We need the floor of a small tracked robot, the piece that users bolt their electronics to. Datum: its centre, x across, y to the rear.

- Four bracket feet stand on its top face, with M3 screws at x ±60.5, y 39.5 and −35.5. They must set the frame square.
- Side plates stand at x ±77.5 and run from y −77 to 93.
- Two motors hang 0.5 mm above the top face, behind y 57.5 and outside x ±35.
- Servo, centred at (0, 45.5): body 40 x 20 mm, holes at 50 x 10.5 mm, up to M4.
- Controller board, centred at (33, −1): holes on a 38 mm square, up to M4.
- Four 2.4 mm leads come from the motors down through the servo window, run under the deck and rise together at (0, 6).
- Sensors go near all four edges on M3 screws.

Load: 2 kg in the middle, carried by tracks 110 mm either side. Dry indoor use. 2,000 a year.

Nothing may rise more than 0.5 mm under the motors, so the deck is a flat sheet without flanges. Laser cutting makes every hole in one pass and needs no tool. The sheet is then deburred, because leads rub on its edges, and anodised.

It measures 140 x 150 mm, which leaves 7.5 mm to each side plate. The middle carries 9.8 N x 110 mm = 1,080 N mm. About 98 mm of metal is left there between the holes. At 2 mm thick that gives 65 mm³ and 17 MPa, low for 6061-T6.

The bracket holes are 3.2 mm, close on M3, because they set the frame square. Servo and board holes are 4.2 mm. The servo window is 42 x 30 mm and the lead hole 14.5 mm. A window of 42 x 20.5 mm, close round the servo, would leave only 1 mm at its ends and 0.25 mm at its sides, too little for the 2.4 mm leads. At 30 mm there are 5 mm in front of a fitted servo: the leads pass its ends on the top face and go down there. Its lugs still rest on the sheet at both ends of the window. Three 3.2 mm holes at 5 mm spacing sit at the middle of each edge, with one more in each front corner and two more along the rear edge, at x ±30. In the rear corners these two would lie under the motors, where a gap of under 1 mm takes no M3 head or nut. At x ±30 a 7 mm washer ends 1.5 mm short of the motors. Two large holes, 25 and 20 mm, and a few single ones are left open.

The model, in OpenSCAD:

```openscad
// Deck.

$fn = 96;

M3_CLOSE = 3.2;
SHEET = 2;  // deck and side plates
DECK_W = 140;
DECK_L = 150;
CORNER_R = 1;
// takes a standard 40 x 20 hobby servo, and the motor leads in front of it
SERVO_Y = 45.5;
SERVO_WINDOW = [42, 30];
SERVO_HOLES = [50, 10.5];
CABLE_Y = 6;
CABLE_HOLE = 14.5;
LARGE_HOLES = [[[-35.5, -35], 25], [[35, -1], 20]];  // [position, diameter]
EDGE_INSET = 4.7;
EDGE_PITCH = 5;
SMALL_HOLE = 3.2;
MOUNT_HOLE = 4.2;
REAR_HOLE_X = 30;  // between the motors, which cover the rear corners
BOARD_AT = [33, -1];
BOARD_HOLES = [38, 38];
SMALL_HOLES = [[-49, -1.5], [-20, -1.5], [-2.5, 20], [-2.5, -8]];
MOUNT_HOLES = [[-55, 25], [16, -45], [16, -65]];
BRACKET_LEG = 25;
BRACKET_W = 16;
BRACKET_EYE = BRACKET_LEG - BRACKET_W / 2;  // from the outer corner to each hole
BRACKET_YS = [39.5, -35.5];
PLATE_X = 77.5;  // inner face

edge_x = DECK_W / 2 - EDGE_INSET;
edge_y = DECK_L / 2 - EDGE_INSET;

module rounded_rect(size, r) {
    offset(r = r)
        square([size[0] - 2 * r, size[1] - 2 * r], center = true);
}

// nx by ny holes, centred on the origin
module hole_grid(pitch, nx, ny, d) {
    for (i = [0 : nx - 1], j = [0 : ny - 1])
        translate([(i - (nx - 1) / 2) * pitch[0], (j - (ny - 1) / 2) * pitch[1]])
            circle(d = d);
}

module holes(points, d) {
    for (p = points)
        translate(p)
            circle(d = d);
}

module deck() {
    linear_extrude(height = SHEET)
        difference() {
            rounded_rect([DECK_W, DECK_L], CORNER_R);

            translate([0, SERVO_Y]) {
                rounded_rect(SERVO_WINDOW, CORNER_R);
                hole_grid(SERVO_HOLES, 2, 2, MOUNT_HOLE);
            }

            holes([[0, CABLE_Y]], CABLE_HOLE);
            for (hole = LARGE_HOLES)
                holes([hole[0]], hole[1]);

            // three holes at the middle of each edge
            hole_grid([EDGE_PITCH, 2 * edge_y], 3, 2, SMALL_HOLE);
            hole_grid([2 * edge_x, EDGE_PITCH], 2, 3, SMALL_HOLE);

            // front corners and rear edge
            holes([[-edge_x, -edge_y], [edge_x, -edge_y],
                   [-REAR_HOLE_X, edge_y], [REAR_HOLE_X, edge_y]], SMALL_HOLE);

            // a square of holes for the user's board
            translate(BOARD_AT)
                hole_grid(BOARD_HOLES, 2, 2, MOUNT_HOLE);

            holes(SMALL_HOLES, SMALL_HOLE);
            holes(MOUNT_HOLES, MOUNT_HOLE);

            holes([for (side = [-1, 1], y = BRACKET_YS)
                      [side * (PLATE_X - BRACKET_EYE), y]], M3_CLOSE);
        }
}

deck();
```
